On a spray etcher, the lift-off lid is held by a sprung ball on each side. The part wanted holds one ball plunger and also supports a fume hood. Each machine has one on the left and one on the right, so 120 are needed a year.

Distances run back from the front pane's rear face and up from the top of the chamber's side wall.

- Stand on that wall, which is PVC and 10 mm thick.
- Hold an M6 plunger, body 10 mm long, 14 mm back and 18 mm up. Its ball pushes with up to 10 N and must project 1 mm past the wall's inner face, toward the lid.
- Support the hood's top plate, 33 mm up, which begins 49 mm back.
- Offer an outer face for a bonded PVC screw block, 54 to 64 mm back and 9 to 33 mm up.
- Stay clear of a lid switch that begins 66 mm back.
- Ferric chloride fumes are present.

One block can do all three jobs. It is 64 mm long, 33 mm high and 10 mm thick, routed from clear PVC sheet, which withstands the fumes and joins to the PVC wall.

The length carries it to the rear edge of the screw block and stops 2 mm short of the lid switch. The height brings its top edge under the hood's plate.

The thickness equals both the wall and the plunger's body. With the plunger's head seated outside, its body ends flush with the inner face and only the ball projects. The M6 thread also gets the full 10 mm.

The hole is tapped right through and the block is otherwise plain, so the plunger can enter from either face. The same part therefore serves left and right.

The ball's push is harmless: 10 N × 18 mm, divided by 64 × 10² / 6, is 0.17 MPa at the foot.

The model, in OpenSCAD:

```openscad
// Lid keeper, drawn lying flat: x runs back from the front pane's rear face, y up from the wall's top.
// PLUNGER_Y counts from the pane's front face; PLUNGER_Z, CHAMBER_TOP and LID_TOP are heights above the bench.

$fn = 96;

WALL = 10;  // rigid PVC sheet
PANE = 8;
THIN = 5;
CHAMBER_TOP = 720;
LID_TOP = 758;
KEEPER_L = 64;
PLUNGER_Y = 22;
PLUNGER_Z = 738;
eps = 0.01;

// A rectangle of sheet from its corner, with holes [diameter, u, v].
module plate(length, width, thickness, drilled = []) {
    difference() {
        cube([length, width, thickness]);
        for (h = drilled)
            translate([h[1], h[2], -eps])
                cylinder(d = h[0], h = thickness + 2 * eps);
    }
}

plate(KEEPER_L, LID_TOP - THIN - CHAMBER_TOP, WALL,
      [[6, PLUNGER_Y - PANE, PLUNGER_Z - CHAMBER_TOP]]);
```
